- Closes the lower end of a stacker's lift ram, stands it on the chassis and lets the oil in.
- Datum: the top of the chassis's foot plate, on the ram's axis.
- Foot plate: 20 mm thick, with a 40.5 mm hole.
- Ram tube: steel, 75 mm outside and 60 inside. Its lower end is 22 above the datum.
- Oil: 13 l/min through a G3/8 elbow with 12 mm of thread, screwed in from under the foot plate.
- Pressure: up to 120 bar.
- Forces: 13.6 kN down on the foot plate in normal lifting; up to 34 kN pulling tube and foot apart when the empty ram reaches its end stop.
- The ram comes in from the front and is lowered into place. The foot's joint to the tube must stay tight for life.
- 150 a year.

This piece has to hold pressure, carry weight and locate the ram, all about one axis, so it is turned from S355 bar, which also welds well to the tube.

A spigot of 40 mm drops 20 mm into the foot plate's hole and ends flush below, where the elbow seats. Above it a 75 mm collar stands on the plate. The contact ring of about 2,900 mm² takes 13.6 kN at under 5 MPa, so no bolts are needed to carry the load.

The collar is 22 mm high and matches the tube's outside. A 59.6 mm pilot, 8 mm long, centres the tube for welding, and a 6 mm chamfer on the collar makes room for the seam, which must fill it. At the end stop that seam carries 34,000 / (π x 75) = 144 N per millimetre. Over a depth of 6 mm it bears 34,000 / (π x 69 x 6) = 26 MPa, and the root of a one-sided seam stands about 36 MPa for 2 million strokes, so the joint stays tight for life. A 2 mm chamfer would be too shallow: its seam would bear 34,000 / (π x 73 x 2) = 74 MPa, which the root stands for only some 230,000 strokes. The 6 mm chamfer leaves 1.5 mm of the collar's face for the tube to stand on.

The G3/8 port is 16 mm deep for the elbow's 12. An 8 mm channel leads on into the ram, where 13 l/min flows at 4.3 m/s.

CAD program (build123d, mm):

```python
"""Ram foot. z counts from the floor; the datum, the top of the foot plate, is at z = 98."""

import math
from build123d import *

ARM_TOP = 78
FOOT_TOP = ARM_TOP + 20
RAM_D = 75
RAM_BORE = 60
TUBE_LOW = 120
PORT_D = 16.66
SEAM = 6  # the collar's chamfer, which the weld to the tube fills


def corners(points, closed=True):
    """Lines and arcs through corners (x, y) or (x, y, radius)."""
    spots, stops = [Vector(p[0], p[1]) for p in points], []
    for k, p in enumerate(points):
        here, radius = spots[k], p[2] if len(p) > 2 else 0
        if not radius:
            stops.append((here, None, here))
            continue
        back, on = (spots[k - 1] - here).normalized(), (spots[(k + 1) % len(spots)] - here).normalized()
        half = math.acos(back.dot(on)) / 2
        reach = radius / math.tan(half)
        stops.append((here + back * reach, here + (back + on).normalized() * (radius / math.sin(half) - radius), here + on * reach))
    edges = []
    for k, (first, middle, last) in enumerate(stops):
        if middle is not None:
            edges.append(Edge.make_three_point_arc(first, middle, last))
        if (closed or k < len(stops) - 1) and (stops[(k + 1) % len(stops)][0] - last).length > 1e-6:
            edges.append(Edge.make_line(last, stops[(k + 1) % len(stops)][0]))
    return edges


def contour(points):
    face = Face(Wire(corners(points)))
    return face if face.normal_at().Z > 0 else -face


def half_section(points):
    """For a revolve about z: corners (diameter, z) or (diameter, z, chamfer)."""
    spots, out = [Vector(p[0] / 2, p[1]) for p in points], []
    for k, p in enumerate(points):
        ends = (spots[k - 1], spots[(k + 1) % len(spots)]) if len(p) > 2 else ()
        out += [spots[k] + (e - spots[k]).normalized() * p[2] for e in ends] or [spots[k]]
    return Plane.XZ * contour([(p.X, p.Y) for p in out])


with BuildPart() as foot:
    revolve(half_section([(PORT_D, ARM_TOP), (40, ARM_TOP, 1), (40, FOOT_TOP), (RAM_D, FOOT_TOP, 1), (RAM_D, TUBE_LOW, SEAM), (RAM_BORE - 0.4, TUBE_LOW), (RAM_BORE - 0.4, TUBE_LOW + 8, 1),
                          (8, TUBE_LOW + 8), (8, ARM_TOP + 16), (PORT_D, ARM_TOP + 16)]), Axis.Z)

result = foot.part
```
